This is the left wall of a flat-pack nightstand, 3,000 a year; its outer face shows. Positions are given back from the cabinet's front, then up from its underside. Two 15 mm panels, 380 deep, meet it at mid-heights 7.5 and 327.5, each with connector bolts at 78 and 302 and dowels at 46 and 334. A rail 78 high stands on the upper panel, with a bolt at 369.5/357 and a dowel at 369.5/389. Shelf bolts sit at 233 and 329, 395.5 up. Drawer slides are screwed at 52, 148 and 276, both 82 and 234 up. A 3 mm back sheet, centred at 370, enters 5.5 mm between heights 9.5 and 325.5. Bolts have 11 mm threads for 5 mm holes; 6 mm dowels enter 12 mm. The wall carries about 200 N downwards.

Everything meets the inner face, so I keep all the work there and leave the outer face whole. Melamine-faced MDF, 15 mm thick, comes finished and suits a router that bores, grooves and cuts the outline in one clamping.

The holes are 12 mm deep, which takes the dowels, gives the bolt threads 1 mm of room and leaves 3 mm of board. They are 5 mm for bolts, 6 mm for dowels and 2.5 mm pilots for slide screws. The groove is 3.4 wide and 6 deep, so the back sheet has 0.5 mm at its edge. Its round ends run 3.4 mm past the sheet at top and bottom, because the sheet's corners are square.

The board measures 379 × 412 mm. A 1 mm edge strip along the front and top brings it to 380 × 413, level with the panels and the rail. The upper front corner has a 59 mm radius: no hard corner beside the bed, and a strip bends round it with under 1% strain.

CAD program (FreeCAD, mm):

```python
"""Left side. Its inner face is on z = 0; x runs back from mid-depth, 190 mm behind the cabinet's front, and y up from the underside."""

import FreeCAD as App
import Part
from FreeCAD import Vector

DEPTH, HEIGHT = 380, 550
BOARD, BAND = 15, 1
LEG_H = 137
BODY_H = HEIGHT - LEG_H
CORNER_R = 60
OPENING = 305
TRAY_Z = OPENING + 2 * BOARD
RAIL_INSET = 3  # from the rear edges
RAIL_Y = DEPTH / 2 - RAIL_INSET - BOARD / 2
SHELF_D = 160
SHELF_DROP = 10
SHELF_GAP = 1  # behind the shelf, so that it can be tilted out by its front edge
SHELF_Y = RAIL_Y - BOARD / 2 - SHELF_GAP - SHELF_D / 2
SHELF_Z = BODY_H - SHELF_DROP - BOARD
GROOVE_W, GROOVE_D, GROOVE_PLAY = 3.4, 6, 0.5
BACK_Y = DEPTH / 2 - 10
BACK_H = OPENING + 2 * (GROOVE_D - GROOVE_PLAY)
GROOVE_L = BACK_H + 2 * GROOVE_W
BOLT_PILOT = 5
DOWEL_D = 6
FACE_DEPTH = 12
CAM_YS, DOWEL_YS = (-112, 112), (-144, 144)  # on the 32 mm grid
RAIL_CAM_Z, RAIL_DOWEL_Z = 22, 54
LOCK_YS = (-48, 48)
GAP, FRONT_H = 2, 149
FRONT_ZS = (BOARD + GAP, BOARD + OPENING - GAP - FRONT_H)
SLIDE_SETBACK = 2
SLIDE_HOLES = (35, 131, 259)
BOX_RISE = 15
BOX_Y = -DEPTH / 2 + BOARD
SLIDE_Y = BOX_Y + SLIDE_SETBACK
BOX_SLIDE_Z = 50
SCREW_PILOT = 2.5
CROSS_ZS = (BOARD / 2, TRAY_Z - BOARD / 2)
SIDE_BOLTS = [(y, z) for z in CROSS_ZS for y in CAM_YS] + [(RAIL_Y, TRAY_Z + RAIL_CAM_Z)]
SIDE_DOWELS = [(y, z) for z in CROSS_ZS for y in DOWEL_YS] + [(RAIL_Y, TRAY_Z + RAIL_DOWEL_Z)]
SHELF_BOLTS = [(SHELF_Y + y, SHELF_Z + BOARD / 2) for y in LOCK_YS]
SLIDE_ZS = [z + BOX_RISE + BOX_SLIDE_Z for z in FRONT_ZS]
SIDE_SCREWS = [(SLIDE_Y + y, z) for z in SLIDE_ZS for y in SLIDE_HOLES]


def holes(points, diameter):
    return [Part.makeCylinder(diameter / 2, FACE_DEPTH, Vector(x, y, -FACE_DEPTH)) for x, y in points]


panel = Part.makeBox(DEPTH - BAND, BODY_H - BAND, BOARD, Vector(-DEPTH / 2 + BAND, 0, -BOARD))
corner = Vector(-DEPTH / 2 + BAND, BODY_H - BAND, -BOARD / 2)
panel = panel.makeFillet(
    CORNER_R - BAND, [e for e in panel.Edges if e.CenterOfMass.distanceToPoint(corner) < 0.01]
)

x0, x1 = BACK_Y - GROOVE_W / 2, BACK_Y + GROOVE_W / 2
y0 = TRAY_Z / 2 - (GROOVE_L - GROOVE_W) / 2
y1 = TRAY_Z / 2 + (GROOVE_L - GROOVE_W) / 2
a, b = Vector(x0, y0, -GROOVE_D), Vector(x1, y0, -GROOVE_D)
c, d = Vector(x1, y1, -GROOVE_D), Vector(x0, y1, -GROOVE_D)
outline = Part.Wire([
    Part.Arc(a, Vector(BACK_Y, y0 - GROOVE_W / 2, -GROOVE_D), b).toShape(),
    Part.LineSegment(b, c).toShape(),
    Part.Arc(c, Vector(BACK_Y, y1 + GROOVE_W / 2, -GROOVE_D), d).toShape(),
    Part.LineSegment(d, a).toShape(),
])
groove = Part.Face(outline).extrude(Vector(0, 0, GROOVE_D))

result = panel.cut(
    [groove]
    + holes(SIDE_BOLTS + SHELF_BOLTS, BOLT_PILOT)
    + holes(SIDE_DOWELS, DOWEL_D)
    + holes(SIDE_SCREWS, SCREW_PILOT)
)
Part.show(result)
```
